Under each motor of the sprayer is a box, open at the bottom, that houses an 80 A speed controller. We need its lid, which must also get rid of the controller's heat: about 15 W at full load, with air at up to 40 °C and the propeller's wash blowing past.

Measure from the rotor's axis, outboard positive. The opening's rim is 92 x 50 mm with 4 mm corners and runs from -50 to +42 mm. It has M3 threads on an 85 x 43 mm rectangle about its middle. The controller, 56 x 32 mm, lies on the lid's inside from -29 to +27 mm. On half of the lids a spray nozzle on a 26 mm stem hangs from one M5 screw at -38 mm. Water gets into every box past its leads, and must be able to leave. 960 a year.

Heat decides the form: a 2 mm plate with nine fins on its underside, each 1 mm thick and 10 mm high, 6 mm apart. They all run one way, so the section can be extruded in 6063-T6. A year's need is only about 90 m of profile, but it saves milling fins on 960 pieces.

Fins and underside come to about 155 cm². At an assumed 40 W/m²K in the wash, 15 W warms the lid by some 24 K, which is to be tested.

After sawing, the fins are milled away where something else needs the room. They start at -23 mm, 2 mm clear of the nozzle's stem. The two outer fins on each side stop at 32 mm, short of the screw heads. The plate follows the box's outline and has four 3.4 mm holes. A 5.5 mm hole takes the nozzle's screw, and on the other lids it is a drain. Over a nozzle, though, screw and stem plug that hole, and with it alone half of the boxes couldn't drain. So every lid has a second 5.5 mm hole, at -34 mm and 18 mm to one side of the centre line, where it clears stem, controller and fins.

The model, in CadQuery:

```python
"""Mount cover. The speed controller's heat sink. A hole beside the nozzle's stem drains the box."""

import cadquery as cq

CLEAR = {3: 3.4, 4: 4.5, 5: 5.5}
MOUNT_IN = -50
MOUNT_OUT = 42
MOUNT_W = 50
MOUNT_H = 36
MOUNT_CORNER = 4
MOUNT_L, MOUNT_MID = MOUNT_OUT - MOUNT_IN, (MOUNT_OUT + MOUNT_IN) / 2
COVER_INSET = 3.5
COVER_SCREWS = [(MOUNT_MID + a * (MOUNT_L / 2 - COVER_INSET), b * (MOUNT_W / 2 - COVER_INSET)) for a in (-1, 1) for b in (-1, 1)]
COVER_T, FINS, FIN_T, FIN_H, FIN_PITCH, FIN_START, FIN_NOTCH = 2, 9, 1, 10, 6, -23, (32, 14)
NOZZLE_X = -38
DRAIN_AT = (-34, 18)  # clear of stem, controller and fins

FIN_YS = [(k - (FINS - 1) / 2) * FIN_PITCH for k in range(FINS)]

fins = (
    cq.Workplane("XY", origin=(0, 0, -COVER_T - FIN_H))
    .pushPoints([(FIN_START, y) for y in FIN_YS])
    .box(MOUNT_OUT - FIN_START, FIN_T, FIN_H, centered=(False, True, False))
)
notches = (
    cq.Workplane("XY", origin=(0, 0, -MOUNT_H))
    .pushPoints([(FIN_NOTCH[0], s * (FIN_NOTCH[1] + MOUNT_W / 2)) for s in (-1, 1)])
    .box(MOUNT_W, MOUNT_W, MOUNT_H, centered=(False, True, False))
)

plate = (
    cq.Workplane("XY")
    .box(MOUNT_L, MOUNT_W, COVER_T)
    .edges("|Z")
    .fillet(MOUNT_CORNER)
    .translate((MOUNT_MID, 0, -COVER_T / 2))
)
holes = (
    cq.Workplane("XY")
    .pushPoints(COVER_SCREWS)
    .circle(CLEAR[3] / 2)
    .extrude(-COVER_T)
    .pushPoints([(NOZZLE_X, 0), DRAIN_AT])
    .circle(CLEAR[5] / 2)
    .extrude(-COVER_T)
)

result = plate.cut(holes).union(fins.cut(notches))
```
